- Spacer between the knob and the front bar of a hand-wound scissor jack. It takes the pull of the jack's screw while it turns.
- Datum: the flat on the brass front bar, 7.2 mm wide, with a 6.1 mm hole for the screw. Distances run forward, toward the user.
- Screw: 6 mm in diameter, passing right through this part. It pulls with up to 300 N toward the bar.
- Knob: 36 mm across, with a socket that narrows from 9.4 mm at its mouth, 34 mm out, to 9.1 mm at its end, 48 mm out.
- A 2 mm spring pin crosses knob, stem and screw 41 mm out. Torque up to 1 N m.
- The jack's plates reach 8 mm in front of the datum; fingers need room behind the knob.
- Splashes of sample and cleaning water.

The screw's pull has to reach the bar through a face that can rub. A shoulder on the screw itself would mean turning its whole thread down from thicker bar, so a separate tube does it.

It is 9 mm outside, to fill the knob's socket, and 6.1 mm inside, to slide over the screw. On the 7.2 mm wide flat about 28 mm² bears, so 300 N gives 11 MPa, modest for stainless steel on brass.

The length is 48 mm, up to the end of the socket. That keeps the wide part of the knob 40 mm ahead of the plates, enough for fingers. A 2 mm cross hole at 41 mm takes the pin, halfway along the socket. On each side of the screw the pull puts 150 N on the hollow pin and the torque 167 N: together 224 N over 2 mm², or 112 MPa.

I turn it from 303, which cuts cleanly and doesn't rust in the splashes.

The part in CadQuery (millimetres):

```python
"""Stem."""

import cadquery as cq

SCREW_HOLE = 6.1
STEM_D = 9
STEM_L = 48
CROSS_PIN = 2
CROSS_PIN_Z = 41
KNOB_D = 36


def ring(d, bore, t):
    return cq.Workplane("XY").circle(d / 2).circle(bore / 2).extrude(t)


def cross_hole(z, d=CROSS_PIN):
    return (
        cq.Workplane("XZ", origin=(0, 0, z))
        .circle(d / 2)
        .extrude(KNOB_D / 2, both=True)
    )


result = ring(STEM_D, SCREW_HOLE, STEM_L).cut(cross_hole(CROSS_PIN_Z))
```
